- Sits in the foot of a hand truck's inner handle tube and carries its lock. 100,000 a year.
- Datum: the tube's foot and axis; "front" is the lock side.
- Inner tube: 12 x 22 mm outside, bore 10 x 20, with a 4 mm cross-pin hole the narrow way at height 8.
- Below its foot, the part runs in a 15 x 25 mm bore. A guide with a 12.4 x 22.4 mm opening stops it at full height: 300 N.
- Lock bolt: body 8 wide, 7 high, 13 long, axis 6 below the foot, sliding 5.6 mm front to back.
- Pull rod: 1.5 mm strip, 4.2 wide, centred 7.7 in front of the axis. From 2.5 below the foot its tail slants back at 35 degrees to 13.7 below. It lifts 8 mm.
- Closed, the part lands on a surface 14 below the foot. As it lands, it must draw back a second bolt by 2.5 mm. That bolt's axis is 20 below the foot, and its right side, seen from behind, has a 4.6 mm groove that runs forward on its way down, at 20 degrees from upright, centred 3 mm in front of the tube's axis once drawn back. Over the groove the landing surface is open, from 0.75 to 4.3 mm right of the axis and down to 24.9 below the foot.

One acetal moulding does four jobs: stop, slide, bolt housing and cam.

The shank, 9.8 x 19.8 mm, fills the tube and is pinned across. Its two 2.5 mm side walls take the pull at 300 / (2 × 4 × 2.5) = 15 MPa. The head, 14.5 x 24.5 mm and 14 mm high, runs with 0.25 mm a side. Its shoulder overlaps the guide's opening by about 1 mm all round, which makes the stop.

A room of 8.3 x 7.3 mm runs right through the head for the bolt. Two slots, 1.9 mm wide and open to the front, guide the rod above and let its slanted tail move below.

A wedge hangs 10.5 mm under the head, to one side of the rod. Its 20 degree face matches the second bolt's groove, and 8 mm of it gives 8 × tan 20° = 2.9 mm, enough for the 2.5 mm asked.

All rooms open front to back, along the mould's draw. Only the pin hole is drilled.

CAD program (CadQuery, mm):

```python
"""Upper plug."""

from math import radians, tan
import cadquery as cq

WALL = 2.5
HINGE_Z = 44
COLLAR_Z = HINGE_Z + 82
YOKE_Z = COLLAR_Z + 52
CHANNEL_H = (9, 103)
SPACER_H = 58
MIDDLE = (17, 27, 289)
INNER = (12, 22, 360)
TUBE_WALL = 1
FIT = 0.2
PLAY = 0.5
LOWER_HEAD = 4
LOWER_SHANK = 20
LOWER_BOLT_H = 14
UPPER_HEAD, UPPER_SHANK, UPPER_BOLT_H, UPPER_PIN_H = 14, 14, -6, 8
BOLT_W = 8
BOLT_H = 7
PIN_D = 4
WEDGE_ANGLE, ROD_ANGLE, CAM_BACK, CAM_W, ROD_W, ROD_T = 20, 35, 7, 4.6, 4.2, 1.5  # the bolts' slanted grooves, and the rod
LOWER_THROW = 2.5
WEDGE_DEPTH = 8
OUTER_Z = YOKE_Z + CHANNEL_H[0]
MIDDLE_Z = OUTER_Z + SPACER_H + LOWER_HEAD  # foot of the tube round the head, with the handle closed
INNER_Z = MIDDLE_Z + LOWER_SHANK + UPPER_HEAD
LOWER_BOLT_Z = MIDDLE_Z + LOWER_BOLT_H
WEDGE_SLOPE, ROD_SLOPE = tan(radians(WEDGE_ANGLE)), tan(radians(ROD_ANGLE))
LOWER_BOLT_Y, UPPER_BOLT_Y = MIDDLE[1] / 2 - TUBE_WALL - LOWER_THROW, MIDDLE[1] / 2 - TUBE_WALL - 0.3
ROD_Y = UPPER_BOLT_Y - CAM_BACK + BOLT_H / 2 * ROD_SLOPE
RAMP_Y = LOWER_BOLT_Y - CAM_BACK - CAM_W / 2 - BOLT_H / 2 * WEDGE_SLOPE
WEDGE_Y = RAMP_Y + CAM_W - 0.3


def span(u0, u1, v0, v1):
    return cq.Sketch().push([((u0 + u1) / 2, (v0 + v1) / 2)]).rect(u1 - u0, v1 - v0).reset()


def drafted(face, y, depth=20, angle=0.5):
    """The face, drawn in XZ, extruded from y toward -y: true size at y, narrowing away from it."""
    return cq.Workplane("XZ", origin=(0, y, 0)).placeSketch(face).extrude(depth, taper=angle)


def opening(u0, u1, v0, v1, y, radius=0, depth=20, angle=0.5):
    """A cutter from y toward +y: true size at y, widening away from it."""
    grow = depth * tan(radians(angle))
    face = span(u0 - grow, u1 + grow, v0 - grow, v1 + grow)
    if radius:
        face = face.vertices().fillet(radius + grow)
    return drafted(face, y + depth, depth, angle)


def inside(tube, play):
    return tube[0] - 2 * TUBE_WALL - play, tube[1] - 2 * TUBE_WALL - play


def both_sides(half):
    """The half and its mirror image across the parting plane."""
    return half.mirror("XZ", (0, WEDGE_Y, 0), union=True)


drilled = True

head, shank = inside(MIDDLE, PLAY)[0] / 2, inside(INNER, FIT)[0] / 2

# Its shank is pinned in the tube's foot (z = 0), and its head runs in the tube round it
head_half = drafted(span(-head, head, -UPPER_HEAD, 0).vertices("<Y").fillet(1), WEDGE_Y)
shank_half = drafted(span(-shank, shank, -UPPER_HEAD / 2, UPPER_SHANK).vertices(">Y").fillet(1), WEDGE_Y)
plug = both_sides(head_half.union(shank_half))

room_w, room_h = BOLT_W + 0.3, BOLT_H + 0.3
bolt_room = opening(-room_w / 2, room_w / 2, UPPER_BOLT_H - room_h / 2, UPPER_BOLT_H + room_h / 2, WEDGE_Y)
pocket = opening(WALL - shank, shank - WALL, 0.5, UPPER_SHANK - WALL, WEDGE_Y, 0.8)
plug = plug.cut(both_sides(bolt_room)).cut(both_sides(pocket))

head_room = cq.Workplane("XY").rect(*inside(MIDDLE, PLAY)).extrude(-30).edges("|Z").fillet(2)
shank_room = cq.Workplane("XY").rect(*inside(INNER, FIT)).extrude(30).edges("|Z").fillet(2)
plug = plug.intersect(head_room.union(shank_room))

# as the inner tube lands, this draws the lower bolt
ramp = LOWER_BOLT_Z + BOLT_H / 2 - INNER_Z
slant = [(RAMP_Y + depth * WEDGE_SLOPE, ramp - depth) for depth in (-5, WEDGE_DEPTH + 1)]
wedge = drafted(span(ROD_T / 2 + 0.5, BOLT_W / 2 - FIT, ramp - WEDGE_DEPTH, 1 - UPPER_HEAD), WEDGE_Y, 10).intersect(
    cq.Workplane("YZ")
    .polyline([*slant, (10, slant[1][1]), (10, slant[0][1])])
    .close()
    .extrude(BOLT_W, both=True)
)
body = plug.union(wedge)

# Two slots in the upper plug, open to the front (+y): one for the rod's tail, one that guides it above.
slot = ROD_T / 2 + FIT
ways = ((-ROD_W + 1, -UPPER_HEAD - 1, 1), (ROD_Y - ROD_W / 2 - FIT, 1, UPPER_SHANK + 1))
for floor, low, high in ways:
    body = body.cut(opening(-slot, slot, low, high, floor))

if drilled:
    body = body.cut(cq.Workplane("YZ").center(0, UPPER_PIN_H).circle(PIN_D / 2).extrude(20, both=True))

result = body
```
